On a shelf-carrying robot, a metal turntable lifts the shelf from below. The pad lies between the two and must keep the shelf from sliding.

Requirements, from the centre of the turntable's top face:

- The turntable's top is flat from 301 to 565 mm diameter. The pad is glued to it.
- The shelf's underside is flat painted steel, outside a central recess of 300 mm.
- The shelf weighs 450 kg. Its centre of mass lies about 0.7 m above the pad.
- Emergency stops reach 2.4 m/s² in any direction. The shelf may neither slide nor tip.
- With the turntable down, the shelf's underside passes 39 mm above its top. Keep at least 25 mm of that free.
- Oil and cleaning agents may be spilled on it.
- 400 a year.

The stop asks for a friction of 2.4 / 9.81 = 0.24, which rubber on dry painted steel gives with margin. With oil or cleaning agent between them it can fall below 0.2, and then the shelf slides in a stop. So after a spill the robot must carry no shelf until the pad and the shelf's underside are degreased and dry. I choose NBR because it stands oil, and compression moulding because the pad is flat on one side and has low relief on the other.

To resist tipping, the support must lie far out. The pad is a ring from 432 to 565 mm diameter and 3 mm thick, right out to the turntable's rim. Eight radial ribs, 13 mm wide and 3 mm high, carry the shelf. Even between two ribs the tipping edge is about 260 mm from the centre. That gives 4,415 × 0.26 = 1,150 N m against 450 × 2.4 × 0.7 = 756 N m.

The ribs have about 7,000 mm² of contact, so the mean pressure is 0.63 MPa. In a stop it rises on the leading side. The total height of 6 mm leaves 33 mm under a passing shelf.

CAD program (FreeCAD, mm):

```python
"""Load pad."""

import FreeCAD as App
import Part
from FreeCAD import Vector

TABLE_D = 565
STEP_D = 432
PAD_T = 3
RIBS = 8
RIB_W = 13
RIB_H = 3


def ring(bore, outside, high):
    """Plain ring standing on z = 0."""
    return Part.makeCylinder(outside / 2, high).cut(Part.makeCylinder(bore / 2, high))


pad = ring(STEP_D, TABLE_D, PAD_T)

rib_l = (TABLE_D - STEP_D) / 2 + 1
rib_x = (STEP_D + TABLE_D) / 4 - 1
rib = Part.makeBox(rib_l, RIB_W, PAD_T + RIB_H, Vector(rib_x - rib_l / 2, -RIB_W / 2, 0))
rib = rib.makeFillet(1, [e for e in rib.Edges if e.BoundBox.ZLength > RIB_H])
ribs = [rib.rotated(Vector(0, 0, 0), Vector(0, 0, 1), i * 360 / RIBS) for i in range(RIBS)]

result = pad.multiFuse(ribs).removeSplitter()
Part.show(result)
```
